Inside a robot joint the wires need a passage that turns only with the joint's output, through a motor shaft that spins at up to 3,600 rpm. The same piece carries the joint's output angle back to an encoder. Measure from the output face, positive toward the encoder.

The output flange holds the piece in a 20 mm bore from −6 to 2.5 mm. The motor shaft's bore is 23 mm, from 4.5 to 104 mm, and must never touch it. From 105 mm upward come, in this order: a shim of 0.2 to 1.8 mm, a magnet ring of 2.3 mm, a ball bearing of 4 mm, all with 20 mm bores, and an M20 × 1 nut 4 mm high.

Bushes with a 1 mm wall line both mouths and must leave 14 mm clear for plugs. Torque is only bearing drag. The yearly need is 12,000.

Drawn steel tube, 21 mm outside and 17 mm inside, already has the middle's finished size, so only the two ends are turned. It leaves 1 mm all round inside the spinning shaft, and 15 mm clear within the bushes.

Both ends step down to 20 mm. The front shoulder stops against the flange at 2.5 mm, which leaves 8.5 mm of length for the bond. The rear shoulder at 105 mm carries shim, magnet ring and bearing, and the nut clamps them against it.

With the thickest shim the nut ends at 117.1 mm, so the tube runs to 117.5 mm. With the thinnest, the bearing ends at 111.5 mm; the thread starts lower, at 110.8 mm, so the nut always tightens. Under the thread's root about 0.9 mm of wall remains, which is why I choose mild steel over aluminium. It is blackened against rust.

CAD program (FreeCAD, mm):

```python
"""Large output tube."""

import math
import FreeCAD as App
import Part
from FreeCAD import Vector

hub_z, boss = 10, 6  # output flange
gear_length = 34  # hat-type strain wave unit
stack, winding = 23, 5.5  # motor
wave_h = 2  # the front bearing floats on the wave washer
carrier_t, rear_wall = 2, 3
tube_r, tube_bore_r = 10, 8.5
nut_h = 4  # the nut clamps shim, magnet ring and bearing on the output tube
SLIP = 0.04
BEARING_Z = 4.5
POST_H = 8
COOLING_T = 2
PAD_T = 0.5
BOARD_T = 1.6
PLATE_T = 0.8
BOARD_STANDOFF = 6
PLATE_STANDOFF = 6
TUBE_BEARING_W = 4
TUBE_BEARING_FLANGE = 0.8
MAGNET_T = 2.3
TUBE_STEP = 0.5
SHIM_T, SHIM_RANGE = 1, 0.8  # picked for each joint, in steps of 0.1, so that the magnet ring runs 0.3 to 0.4 over its reader

# The heights that the module's parts stack up to
seat = hub_z + gear_length  # the gear's brim lies here
stack_z = seat + carrier_t + 1 + winding
stack_top = stack_z + stack
deck = stack_top + winding + 1 + rear_wall  # back of the rear wall
wave_z = BEARING_Z - wave_h
cooling_z = deck + POST_H
board_z = cooling_z + COOLING_T + PAD_T
reader_z = board_z + BOARD_T + BOARD_STANDOFF
plate_z = reader_z + BOARD_T + PLATE_STANDOFF
steady_z = plate_z + PLATE_T + TUBE_BEARING_FLANGE - TUBE_BEARING_W
shim_z = steady_z - MAGNET_T - SHIM_T
tube_end = steady_z + TUBE_BEARING_W + nut_h + SHIM_RANGE + 0.4


def broken(corners):
    """An outline of (r, z) corners; a third number is that corner's chamfer."""
    points = []
    for k, (r, z, *size) in enumerate(corners):
        for other in (corners[k - 1], corners[(k + 1) % len(corners)]) if size else ():
            share = size[0] / math.dist((r, z), other[:2])
            points.append((r + (other[0] - r) * share, z + (other[1] - z) * share))
        if not size:
            points.append((r, z))
    return points


def half_section(corners):
    """The face of a turned shape."""
    points = [Vector(r, 0, z) for r, z in broken(corners)]
    return Part.Face(Part.makePolygon(points + points[:1]))


def output_tube_profile():
    foot, head, r = wave_z, shim_z, tube_r
    return [(tube_bore_r, -boss, 0.3), (r - SLIP / 2, -boss, 0.3), (r - SLIP / 2, foot), (r + TUBE_STEP, foot), (r + TUBE_STEP, head),
            (r - 0.01, head), (r - 0.01, tube_end, 0.3), (tube_bore_r, tube_end, 0.3)]


tube = half_section(output_tube_profile()).revolve(Vector(0, 0, 0), Vector(0, 0, 1), 360)

result = tube
Part.show(result)
```
